Please design the lower of two cross members that support a child's back in a wooden chair. It should follow a rounded back, not press on it as a flat bar would.

It fits between two rear posts, 34 mm across. Each post has a small upright flat, and the flats are parallel, 236 mm apart. The datum is the level line through the posts' axes at this height. Each flat has an upright oval mortise, 28 mm tall, 8 mm wide and 17 mm deep, centred 1.3 mm forward of the datum. Nothing may stand out behind the posts, which reach 17 mm behind it.

A leaning sitter pushes rearward with up to 250 N in the middle. The chair is used in heated rooms, and 2,000 are made a year.

To fit a rounded back, the slat bows rearward on an 800 mm radius, by about 9 mm in the middle. Its rear face then lies 15 mm behind the datum, inside the posts' 17 mm.

Sawing that curve from a board would cut the grain at about 8° near the ends. I take a straight-grained beech strip instead, 33 by 12 mm, with its long edges rounded to 2 mm, and steam it and dry it on a form. The strain is 6 / 800 = 0.75%. With free ends, 250 N gives 14.8 N m, or about 19 MPa.

The tenons are milled after drying, so that springback doesn't put them out of line. They are 27.9 by 7.9 mm and 16 mm long, with 1 mm left for glue. The strip curves forward beyond the shoulders, and the mortises' 1.3 mm offset keeps the straight tenons inside it.

CAD program (OpenSCAD, mm):

```openscad
// Back slat.

$fn = 96;
BOW_FN = 720;  // for the bow's large radius
EPS = 0.01;

LEG_D = 34;
FRONT_PITCH = 280;  // between the front legs' axes
SIDE_PITCH = 270;  // from a leg's axis to its post's, along the side rail
PITCH_Z = 286;  // the height at which the leaning posts have that pitch and toe
TOE = 2;  // degrees that each side frame turns in toward the back
SPLAY = 1.3;  // degrees that each post leans outward; its foot is left square to its axis
TENON_CHAMFER = 1;  // leads in every tenon, round or oval
BACK_JOINT = [28, 8, 16];  // back slats in the post
OVAL_PLAY = 0.1;  // off the tenon
FLAT = 1;  // depth of the flats that the shoulders of side rails, rear rail and back slats bear on
BACK_H = 33;
BACK_T = 12;
BACK_EDGE_R = 2;
BACK_Z = [436, 518];
BOW_R = 800;
BACK_TENON_Y = -1.3;  // keeps a straight tenon inside the bowed strip
POST_Y = SIDE_PITCH * cos(TOE);

// From the chair's middle to a side stretcher's axis.
function side_x(y) = FRONT_PITCH / 2 - y * tan(TOE);

// From the chair's middle to a post's axis.
function post_x(z) = side_x(POST_Y) + (z - PITCH_Z) * tan(SPLAY);

// From post to post at that height, or between flats of that depth on them.
function rear_span(z, flat = 0) = round(10 * (2 * (post_x(z) + flat) - LEG_D)) / 10;

// The y of the centre of a back slat's arc, which passes y = 0 at the shoulders.
function bow_centre(span) = -sqrt(pow(BOW_R, 2) - pow(span / 2, 2));

BACK_SPAN = [for (z = BACK_Z) rear_span(z, FLAT)];

module oval_tenon(span, joint) {
    high = joint[0] - OVAL_PLAY;
    wide = joint[1] - OVAL_PLAY;
    long = joint[2] + EPS;

    translate([span / 2 - EPS, BACK_TENON_Y, 0])
        hull()
            for (z = [-1, 1] * (high - wide) / 2)
                translate([0, 0, z])
                    rotate([0, 90, 0]) {
                        cylinder(d = wide, h = long - TENON_CHAMFER);
                        cylinder(d = wide - 2 * TENON_CHAMFER, h = long);
                    }
}

// The bowed strip, a little longer than the span.
module bow(span) {
    sweep = 2 * asin(span / 2 / (BOW_R - BACK_T));

    translate([0, bow_centre(span), 0])
        rotate([0, 0, 90 - sweep / 2])
            rotate_extrude(angle = sweep, $fn = BOW_FN)
                translate([BOW_R, 0])
                    offset(r = BACK_EDGE_R)
                        square([BACK_T - 2 * BACK_EDGE_R, BACK_H - 2 * BACK_EDGE_R], center = true);
}

module slat(span) {
    intersection() {
        bow(span);
        cube([span, BOW_R, 2 * BACK_H], center = true);
    }
    for (side = [0, 1])
        mirror([side, 0, 0])
            oval_tenon(span, BACK_JOINT);
}

slat(BACK_SPAN[0]);
```
